Design the sprung centre that holds the bullet end of a rifle cartridge in a runout gauge. It suits .27 to .35 calibre; 4,000 a year.

Datum: the mouth of a bronze bush. The bush has a 12 mm bore to 39 mm depth, then a 7.5 mm hole through its floor to 42 mm. Inside is a spring, 11.5 mm outside and 9.8 inside. It pushes the spindle outwards from a point 10.2 mm deep, with 12.6 N when a cartridge is loaded. Within the spring a loose collar stands on the bush's floor, 9.5 mm outside with a 7.7 mm hole; its end, 25.2 mm deep, stops the spindle's pull. A ball knob goes on the tail: M6 thread 12 mm deep, its flat 45.2 mm from the datum when loaded. The user pulls it 15 mm, and the front face must stay outside the bush.

Straightening puts 119 N sideways on the bullet. At friction 0.1 this must not overcome the spring. Shake at the bullet must stay below 0.025 mm. Bullets must not be scratched. Expect oil and brass dust.

Side force on a taper becomes thrust against the spring, so the seat must be slim. At 20° included, 119 N thrusts 119 × tan(10° − 5.7°) = 9 N, below 12.6 N. A 60° seat would thrust 54 N. The taper runs from a 6.8 mm mouth to a 4 mm hole, 15 mm deep in all, which leaves room for the tip. A 0.5 mm radius at the mouth protects the bullet.

Two ground diameters guide it: an 11.99 mm nose in the bore and a 7.49 mm shank in the floor. They are ground to suit the bush with 0.01 mm of play, which gives about 0.017 mm of shake at the seat.

The nose is 26 mm long. Its shoulder takes the spring, and its face stands 15.8 mm out, so 0.8 mm still shows at full pull. The knob seats on a second shoulder, 61 mm from the face, ahead of 11 mm for the M6 thread. Reliefs 2.5 mm wide let wheel and thread run out.

Stainless 303 is turned, bored, then ground; it resists rust from handling.

The part in CadQuery (millimetres):

```python
"""Bullet spindle. The nose's face is at z = 0, 15.8 mm outside the bush's mouth when loaded; +Z runs into the bush, towards the knob."""

from math import radians, tan
import cadquery as cq

BULLET_SPINDLE_L, NOSE_D = 61, 12
NOSE_L, SHANK_D, GUIDE_PLAY, LEAD_IN = 26, 7.5, 0.01, 0.3  # nose and shank are ground, and both run in the bush
NOSE_ANGLE, MOUTH_R = 20, 0.5  # the seat's taper: at friction 0.1, 119 N sideways at the seat drives the spindle back with 9 N
NOSE_SLOPE = tan(radians(NOSE_ANGLE / 2))
MOUTH_D, NOSE_HOLE_D, NOSE_HOLE_L = 6.8, 4, 15  # for .27 to .35 bullets
KNOB_M = 6
KNOB_THREAD_L = 11
RELIEF_D = 4.6
RELIEF_W = 2.5
GRIND_RELIEF = 0.4
CHAMFER = 0.5
mouth = MOUTH_D
hole = NOSE_HOLE_D

nose_r, shank_r = (NOSE_D - GUIDE_PLAY) / 2, (SHANK_D - GUIDE_PLAY) / 2
nose = (
    cq.Workplane("XY")
    .circle(nose_r)
    .extrude(NOSE_L)
    .faces(">Z")
    .edges()
    .chamfer(LEAD_IN)
    .faces("<Z")
    .edges()
    .chamfer(CHAMFER)
)
shank = cq.Workplane("XY").circle(shank_r).extrude(BULLET_SPINDLE_L).faces(">Z").edges().chamfer(LEAD_IN)
thread = (
    cq.Workplane("XY", origin=(0, 0, BULLET_SPINDLE_L))
    .circle(KNOB_M / 2)
    .extrude(KNOB_THREAD_L)
    .faces(">Z")
    .edges()
    .chamfer((KNOB_M - RELIEF_D) / 2)
)
spindle = nose.union(shank).union(thread)

# reliefs for the thread and the grinding wheel
reliefs = [(RELIEF_D / 2, BULLET_SPINDLE_L), (shank_r - GRIND_RELIEF, NOSE_L)]
for r, z in reliefs:
    spindle = spindle.cut(cq.Workplane("XY", origin=(0, 0, z)).circle(r + 1).circle(r).extrude(RELIEF_W))

# seat for the bullet, and room for its tip
seat = (
    cq.Workplane("XZ")
    .polyline(
        [
            (0, 0),
            (mouth / 2, 0),
            (hole / 2, (mouth - hole) / 2 / NOSE_SLOPE),
            (hole / 2, NOSE_HOLE_L),
            (0, NOSE_HOLE_L),
        ]
    )
    .close()
    .revolve(360, (0, 0, 0), (0, 1, 0))
)
spindle = spindle.cut(seat)
spindle = spindle.faces("<Z").edges(cq.selectors.RadiusNthSelector(0)).fillet(MOUTH_R)

result = spindle
```
